- Under a robot's forearm two cable trunks end in plugs, and the leads to the motors begin. This part holds the two couplers between them.
- Datum: a pad that faces down, about 84 × 32 mm, with two M6 threads 56 mm apart on its long middle line.
- Couplers: M32 thread, flange Ø40 on one side, lock nut 36 across flats on the other. With their plugs they reach 38 mm to the flange side and 36 mm to the nut side.
- Their axes lie level, square to the pad's long side, next to each other. Both nuts must take a spanner.
- Load: two couplers of 260 g, shaken by the arm, and a hand pulling plugs.
- 300 arms a year, one in each.

The load is small, so an angle of 3 mm stainless sheet is enough: laser cut, one bend, no paint.

The foot is 48 mm deep and 92 wide, with two 6.6 holes for the pad's threads. The web hangs down 72 mm from it. Its outer face is 32 mm from the line of the screws, past the edge of the pad, so the nuts are free on that side.

The two holes are 32.5 for the M32 threads, 46 mm apart. The nuts measure 41.6 over their corners, so over 4 mm remain between them, and a spanner reaches each from its free side. The holes lie 44 mm below the pad. The couplers' flanges then clear the heads of the foot's screws by 15 mm, and a key still reaches these before the couplers go in.

The bend has a radius of 3 mm, equal to the sheet.

The part in FreeCAD (millimetres):

```python
"""Coupler bracket, drawn upside down: the origin lies on the pad, midway between its two threads, and z points down."""

import math
import FreeCAD as App
import Part
from FreeCAD import Vector

CLEAR = {3: 3.4, 4: 4.5, 5: 5.5, 6: 6.6, 8: 9, 10: 11, 12: 13.5, 16: 17.5}

FORE_SCREWS = [(-28, 0), (28, 0)]
SHEET = 3

half, foot, web, drop = 46, -16, 32, 72
ways = [(-23, 44), (23, 44)]
hole = 32.5


def bent_section(foot, web, drop, thick, radius):
    """The section of a sheet whose underside follows a line with a square bend."""
    x = -half
    outer = radius + thick
    y, z = web - outer, outer  # centre of the bend
    c = math.cos(math.radians(45))
    under = [Vector(x, foot, 0), Vector(x, y, 0), Vector(x, web, z), Vector(x, web, drop)]
    over = [Vector(x, web - thick, drop), Vector(x, web - thick, z), Vector(x, y, thick), Vector(x, foot, thick)]
    edges = [
        Part.LineSegment(under[0], under[1]),
        Part.Arc(under[1], Vector(x, y + outer * c, z - outer * c), under[2]),
        Part.LineSegment(under[2], under[3]),
        Part.LineSegment(under[3], over[0]),
        Part.LineSegment(over[0], over[1]),
        Part.Arc(over[1], Vector(x, y + radius * c, z - radius * c), over[2]),
        Part.LineSegment(over[2], over[3]),
        Part.LineSegment(over[3], under[0]),
    ]
    return Part.Face(Part.Wire([e.toShape() for e in edges]))


piece = bent_section(foot, web, drop, SHEET, SHEET).extrude(Vector(2 * half, 0, 0))

holes = [Part.makeCylinder(CLEAR[6] / 2, SHEET + 2, Vector(x, y, -1)) for x, y in FORE_SCREWS]
holes += [Part.makeCylinder(hole / 2, SHEET + 2, Vector(x, web - SHEET - 1, z), Vector(0, 1, 0)) for x, z in ways]

result = piece.cut(holes)
Part.show(result)
```
